Three M6 screws hold a battery tray to the thin-walled tubes of a carrier's frame. Each screw needs something under its nut that carries the clamp force past the tube's lower wall.

- The tubes are 20 mm high outside. Two screw positions have 3 mm walls and one has 2 mm; one part must suit all three.
- It enters from below through a 10.5 mm hole and bears on the inside of the top wall, whose hole is 6.6 mm.
- An M6 lock nut, 10 mm across flats, bears on its lower end.
- The nut must never touch the tube.
- Clamp force is 5 kN.
- It is exposed to spray from below.
- Three per machine make 600 a year.

From the inside of the top wall to the tube's underside is 17 mm with a 3 mm wall and 18 mm with a 2 mm wall. A length of 19 mm stands out by 2 or 1 mm, so one sleeve keeps the nut off the tube everywhere.

The outside is 10 mm, which passes the hole with 0.5 mm to spare and matches the nut's flats. The bore is 6.6 mm for the screw. After the 0.3 mm outer chamfers, each end has 35 mm² of bearing area: 5,000 / 35 = 142 MPa, which S235 carries.

It is turned from bar: drilled, parted and faced. Facing matters because the ends carry the clamp force. Zinc plating protects it from spray without a thick layer that would settle under the nut.

The part in CadQuery (millimetres):

```python
"""Tray sleeve. It bears on the inside of a tube's top wall, so that the tray's screw can't crush the tube"""

import cadquery as cq

SLEEVE_EDGE = 0.3
HOLE_M6 = 6.6
TRAY_SLEEVE_D = 10
TRAY_SLEEVE_L = 19

result = (
    cq.Workplane("XY")
    .circle(TRAY_SLEEVE_D / 2)
    .extrude(TRAY_SLEEVE_L)
    .faces("<Z or >Z")
    .edges()
    .chamfer(SLEEVE_EDGE)
    .faces(">Z")
    .workplane()
    .hole(HOLE_M6)
)
```
